Please design a stiffener for the corner between an upright steel post and its foot, at the end of a gantry beam.

Take the corner line between the two as datum. The post is mild steel plate, 25 thick and 50 wide, and its flat face rises 359 mm above the foot's top. The foot, also mild steel, reaches 95 mm out from that face and is 24.6 thick. The stiffener stands in the middle of the post's width. A levelling screw in the foot begins 25 mm to one side of that middle, and must stay within a key's reach.

The overhanging head pulls the post away from the foot's side with up to 2.3 kN, 346 mm above the foot. Post and foot are already welded along the corner. The whole is painted and stands in an oily workshop. Yearly need: 120.

At the foot the pull makes 2.3 kN x 346 mm = 0.8 kN m. The post alone has a section modulus of 50 x 25² / 6 = 5,200 mm3 and would see 154 N/mm2 right at its weld. A web in the corner moves that moment out along the foot.

I cut it from 12 mm S235, which welds to both neighbours. It touches the foot over 71 mm; that length alone gives 12 x 71² / 6 = 10,100 mm3, or 79 N/mm2. It ends 12 mm short of the foot's edge, so that a weld can run round its end.

It is 260 high. Above it only 86 mm of lever is left, and the bare post sees about 38 N/mm2. The free edge slopes from a 20 mm upright end at the foot to a 20 mm land at the top, since the moment falls with height. The inner corner is cut off by 12 x 12 mm to clear the existing weld.

The model, in CadQuery:

```python
"""Gusset."""

import cadquery as cq

FOOT_NECK = 95
GUSSET_T, GUSSET_H = 12, 260

gusset = (
    cq.Workplane("XZ")
    .polyline(
        [
            (0, 12),
            (12, 0),
            (FOOT_NECK - 12, 0),
            (FOOT_NECK - 12, 20),
            (20, GUSSET_H),
            (0, GUSSET_H),
        ]
    )
    .close()
    .extrude(GUSSET_T / 2, both=True)
)

result = gusset
```
